Five times a year, a hand-pulled and self-driving wagon needs the cross-member for its caster end. It closes the foot of a bent hoop whose legs have inner faces at ±205 mm from the middle. Two 40 mm square caster sockets stand against its rear face at ±168 mm; two handle ears with feet 18 mm high go on the front face near the middle, and two floor lugs with feet 14 mm long on top at ±179.5 mm. A camera mount needs two M4 fixings in the front face at +80 and +120 mm. Each caster pushes up with 300 N, up to 45 mm from its socket's centre in any direction, and may scrub sideways with 150 N at the floor, 240 mm below the beam's axis.

Almost everything here is welded on, so flat faces matter as much as strength. A 20 × 25 × 1.5 mm S235 tube with 3 mm corners leaves 19 mm flat in front for the 18 mm ears and 14 mm on top for the lugs. It is sawn to 410 mm, to butt between the hoop's legs.

With its wheel swung inward, a caster bends it by at most 300 N × 89.5 mm + 150 N × 240 mm = 63 N m, taken to the middle of the hoop's leg. On 808 mm³ that is 78 MPa. With the wheel swung back, the contact point lies 10 + 20 + 45 = 75 mm behind the beam's axis, and the beam twists with 22.5 N m, about 17 MPa of shear. Both are well inside S235.

The camera's fixings are blind rivet nuts, because nobody can reach inside the closed tube. Their 6 mm holes go through the front wall only. There is also a 3 mm hole in the underside. Drilling comes before welding, powder coating after.

CAD program (CadQuery, mm):

```python
"""Caster beam."""

import cadquery as cq

SIDES = (-1, 1)
CASTER_BEAM_TUBE = (20, 25, 1.5, 3)
POST_W = 15
FRAME_X = 220
BEAM_LENGTH = 2 * (FRAME_X - POST_W)
VENT = 3  # lets the air out of a tube that is welded shut
RIVET_NUT = (6, 10)
MOUNT_SCREWS = 40
MOUNT_X = 100

width, height, wall, radius = CASTER_BEAM_TUBE

bore = (
    cq.Workplane("XY")
    .box(BEAM_LENGTH, width - 2 * wall, height - 2 * wall)
    .edges("|X")
    .fillet(radius - wall)
)
beam = cq.Workplane("XY").box(BEAM_LENGTH, width, height).edges("|X").fillet(radius).cut(bore)

# rivet nut holes in the +Y wall
nut_holes = (
    cq.Workplane("XZ")
    .pushPoints([(MOUNT_X + s * MOUNT_SCREWS / 2, 0) for s in SIDES])
    .circle(RIVET_NUT[0] / 2)
    .extrude(-height)
)

# vent in the bottom wall
vent = cq.Workplane("XY").circle(VENT / 2).extrude(-height)

result = beam.cut(nut_holes).cut(vent)
```
